People in the gangway watch a lathe or mill through this pane, the upper infill of a portable screen leaf. It must stop flying chips and splashes.

- The aluminium frame's opening is 387 mm wide and 938 mm high.
- Beyond the opening, the gasketed grooves give 21.9 mm of depth at each side, and 10.2 mm at the top and at the bottom, where the pane stands.
- Two gasket lips, 2 mm apart when free, run round the pane; each should be bent aside by 0.5 mm.
- At least 7 mm of every edge must stay in its groove from 5 to 45 °C; assembly is at 20 °C.
- A hit should not knock it out of the frame.
- It is slid in by hand, and replaced every few years as cutting fluid spoils it.
- The whole screen is carried by one person, so mass counts.
- 2,000 a year, without moulds.

Polycarbonate takes hits that would crack acrylic or glass, and at 3 mm the pane weighs 1.5 kg. That thickness also bends each lip by the 0.5 mm asked for. The pane is routed from masked sheet; a laser would char the edges.

It measures 429 × 956.2 mm. At the foot it fills the 10.2 mm of groove. At the top 8 mm is held and 2.2 mm is free, while warming by 25 K needs 956 × 45×10⁻⁶ × 25 = 1.1 mm more than the frame grows. Cooling to 5 °C takes back 0.6 mm, which leaves more than 7 mm held.

The sides go 21 mm deep, with 0.9 mm free at each. That depth lets the pane bow under a hit and draw its long edges inwards without leaving the frame.

There are no holes to start cracks, and the corners are rounded to 2 mm.

The model, in OpenSCAD:

```openscad
// Window.

$fn = 96;

HEIGHT = 1830;
LEAF_W = 440;
MID_RAIL_Z = 850;
UPRIGHT_W = 28;
RIB = 1.5;  // the upright's side walls run on past the rails' ends and keep them from turning
RAIL_H = 28;
PORT_BOSS = 6;
SHEET_T = 3;
SIDE_BITE = 21;  // sheet in the uprights
TOP_BITE = 8;  // sheet in the rail above
SHEET_R = 2;
GASKET_BACK = 0.8;
RAIL_Z = [RAIL_H / 2, MID_RAIL_Z, HEIGHT - RAIL_H / 2];
SEAT = UPRIGHT_W - RIB;  // the face that the rails and gaskets lie on
RAIL_L = LEAF_W - 2 * SEAT;
WINDOW_H = RAIL_Z[2] - RAIL_Z[1] - RAIL_H;
RAIL_GROOVE = (RAIL_H - PORT_BOSS) / 2;
FOOT_BITE = RAIL_GROOVE - GASKET_BACK;
clear_h = WINDOW_H;

module sheet() {
    linear_extrude(SHEET_T, center = true)
        offset(r = SHEET_R)
            offset(delta = -SHEET_R)
                square([clear_h + FOOT_BITE + TOP_BITE, RAIL_L + 2 * SIDE_BITE], center = true);
}

sheet();
```
